A rope wheel on a pivot pin is turned by the weight of a manipulator's forearm. This lever stands up from the wheel and carries the counterweight. It also holds one end of an electric actuator that pushes or pulls with 1,500 N.

From the pin's axis, the actuator's pin is at 410 mm radius, 28° behind the upright, on a stud turned to 12.03 mm that must be a press fit. The weight is a 3.9 kg disc on an M12 bolt. Disc and lever together must give about 22 N m, with room to trim.

The wheel has a 33.9 mm hub, 12 mm long, and four M5 threads at 24 mm radius in the face behind it. Measured from the hub's free end toward the wheel, the actuator's 20 mm lug begins at 7.5 mm and another lever passes at 28 mm. The actuator hangs down from its pin, and its gearbox, 44 mm wide, begins 14 mm below the pin and reaches across the lever's plane. The disc goes on the side away from the lug. It works indoors, and 80 are needed a year.

A flat plate does the whole job, so the lever is cut by laser from 12 mm 6061, as thick as the hub is long. Only the 34 mm seat, the stud's reamed 12 mm hole, the screws' countersunk holes and two shallow steps are machined.

The disc sits at 470 mm: 3.9 x 9.81 x 0.47 = 18 N m, and the lever's own weight gives the rest. A slot lets the bolt slide 20 mm each way for trimming.

An arm runs from the top of the lever out to the actuator's pin. The lever is narrowest just below that arm, at 46 mm. The actuator can bend it there with 1,500 x 0.215 = 320 N m, which is 320,000 / (12 x 46² / 6) = 76 MPa. The lug's middle also lies 11.5 mm beside the plate's, which adds 1,500 x 11.5 / (46 x 12² / 6) = 16 MPa, and the straight pull adds 3 MPa. The sum, 95 MPa, is well inside what 6061-T6 bears. Round the stud the plate is milled down to 7 mm, which leaves the lug 0.5 mm of room. The plate is also 7 mm thick along the slot. Four countersunk M5 screws hold the lever to the wheel.

CAD program (build123d, mm):

```python
"""Swing lever."""

from collections import namedtuple
from functools import cache
from math import acos, asin, atan2, cos, degrees, hypot, radians, sin, tan
from build123d import *

EDGE = 0.5  # lead-in on seats and spigots
CLEAR = {3: 3.4, 4: 4.5, 5: 5.5, 6: 6.6, 8: 9, 12: 13.5}
FOUR = range(45, 360, 90)
WHEEL_SCREW_R = 24
SWING_T, SWING_HUB, SWING_W, SWING_WEIGHTS = 12, 37, 50, (470, -2.5)
SWING_X = 15
INDEX_X = 43
LEVER_WHEEL_HUB = 34
TRIM = 40  # the weights slide so far
ACTUATOR_R, ACTUATOR_ANGLE, ACTUATOR_EYE = 410, 28, 12
ACTUATOR_LUG = 20
STUD_D = 12
Z = Vector(0, 0, 1)


def polar(r, angle, z=0):
    return Vector(r * cos(radians(angle)), r * sin(radians(angle)), z)


def flat_face(path):
    """The face inside a closed run of points and (start, middle, end) arcs, looking up."""
    edges = []
    for here, after in zip(path, path[1:] + path[:1]):
        if len(here) == 3:
            edges.append(Edge.make_three_point_arc(*here))
        if (after[0] - here[-1]).length > 1e-5:
            edges.append(Edge.make_line(here[-1], after[0]))
    face = Face(Wire(edges))
    return face if face.normal_at().Z > 0 else -face


def outline(*corners):
    """A polygon. A third number rounds its corner, or chamfers it if it is negative."""
    points, path = [Vector(c[0], c[1]) for c in corners], []
    for i, (corner, p) in enumerate(zip(corners, points)):
        size = corner[2] if len(corner) > 2 else 0
        a, b = (points[i - 1] - p).normalized(), (points[(i + 1) % len(points)] - p).normalized()
        lean = acos(max(-1, min(1, a.dot(b)))) / 2
        if size > 0:
            path.append((p + a * size / tan(lean), p + (a + b).normalized() * (size / sin(lean) - size), p + b * size / tan(lean)))
        else:
            path += [(p - a * size,), (p - b * size,)] if size else [(p,)]
    return flat_face(path)


def heading(a, b):
    """Direction of the tangent from one circle (u, v, r) to the next; r is negative where the line goes round clockwise."""
    return degrees(atan2(b[1] - a[1], b[0] - a[0]) - asin((b[2] - a[2]) / hypot(b[0] - a[0], b[1] - a[1])))


def belt(*circles):
    """The outline that runs counter-clockwise round circles (u, v, r); a negative r is a hollow."""
    path = []
    for i, c in enumerate(circles):
        start, end = heading(circles[i - 1], c), heading(c, circles[(i + 1) % len(circles)])
        wrap = (end - start) % 360 if c[2] > 0 else -((start - end) % 360)
        path.append(tuple(Vector(c[0], c[1]) + polar(c[2], start - 90 + wrap * k) for k in ((0, 0.5, 1) if c[2] else (0,))))
    return flat_face(path)


def half(*corners):
    """A half section (r, z), to be turned about z."""
    return Plane.XZ * outline(*corners)


def level(face, z):
    return Plane.XY.offset(z) * face


def crank(r, angle):
    """A point (u, v) at an angle back from the upright."""
    return r * sin(radians(angle)), r * cos(radians(angle))


Bore = namedtuple("Bore", "kind at along d depth blind pitch sink", defaults=(False, 0, 0))


def sunk(at, along, m, depth):
    """For an ISO 10642 head."""
    return Bore("drill", Vector(at), Vector(along), CLEAR[m], depth, sink=2.24 * m)


def reamed(at, along, d, depth, blind=False):
    return Bore("ream", Vector(at), Vector(along), d, depth, blind)


def seat(at, along, d, depth):
    """Bored or milled to size, with a lead-in."""
    return Bore("seat", Vector(at), Vector(along), d, depth, sink=d + 2 * EDGE)


def core(hole):
    """Diameter and full depth of the drill that goes first."""
    if hole.kind == "tap":
        return round(hole.d - hole.pitch + 0.01, 1), hole.depth + 3 * hole.pitch * hole.blind
    if hole.kind == "ream":
        return round(hole.d - (0.2 if hole.d < 13 else 0.5), 1), hole.depth + 0.6 * hole.blind
    return hole.d, hole.depth


def drill(holes):
    """Cuts holes in the piece that is being built. Threads are plain, at their major diameter."""
    for h in holes:
        r, (pilot, deep) = h.d / 2, core(h)
        mouth = [(h.sink / 2, 0), (r, h.sink / 2 - r)] if h.sink else [(r, 0)]
        foot = [(pilot / 2, h.depth), (pilot / 2, deep)] if deep > h.depth else []
        section = half((0, 0), *mouth, (r, h.depth), *foot, (0, deep + 0.3 * pilot * h.blind))
        revolve(Plane(h.at, z_dir=h.along) * section, Axis(h.at, h.along), mode=Mode.SUBTRACT)


ACTUATOR_X = INDEX_X - EDGE - ACTUATOR_LUG / 2
EAR_T = ACTUATOR_X - ACTUATOR_LUG / 2 - EDGE - SWING_X
ACTUATOR_PIN = crank(ACTUATOR_R, ACTUATOR_ANGLE)


def wheel_screws(z, way, depth):
    return [sunk(polar(WHEEL_SCREW_R, a, z), way, 5, depth) for a in FOUR]


def trim_slot(at, angle=0, r=CLEAR[12] / 2 + 0.5):
    """The weights' bolt slides in it."""
    return belt((*crank(at - TRIM / 2, angle), r), (*crank(at + TRIM / 2, angle), r))


def lever_end(weights, r):
    return (*crank(weights[0] + TRIM / 2, weights[1]), r)


LEVER_SCREWS = wheel_screws(0, Z, SWING_T)
LEVER_SEAT = seat(Z * SWING_T, -Z, LEVER_WHEEL_HUB, SWING_T)
SWING_LEVER_HOLES = [*LEVER_SCREWS, LEVER_SEAT, reamed((*ACTUATOR_PIN, EAR_T), -Z, STUD_D, EAR_T)]
SWING_HOLLOW, LUG_ROOM, BOLT_ROOM = (32, 384, -30), 34, 16


@cache
def make_swing_lever():
    """Its weight balances the manipulator's forearm."""
    with BuildPart() as lever:
        extrude(belt((0, 0, SWING_HUB), SWING_HOLLOW, (*ACTUATOR_PIN, ACTUATOR_EYE), lever_end(SWING_WEIGHTS, SWING_W / 2)), SWING_T)
        extrude(trim_slot(*SWING_WEIGHTS), SWING_T, mode=Mode.SUBTRACT)
        extrude(level(trim_slot(*SWING_WEIGHTS, BOLT_ROOM), EAR_T), SWING_T, mode=Mode.SUBTRACT)  # lowers the bolt's head by 5 mm, away from the lever that passes
        with BuildSketch(Plane.XY.offset(EAR_T)):  # room for the actuator's lug
            with Locations(ACTUATOR_PIN):
                Circle(LUG_ROOM)
        extrude(amount=SWING_T, mode=Mode.SUBTRACT)
        drill(SWING_LEVER_HOLES)
    return lever.part


result = make_swing_lever()
```
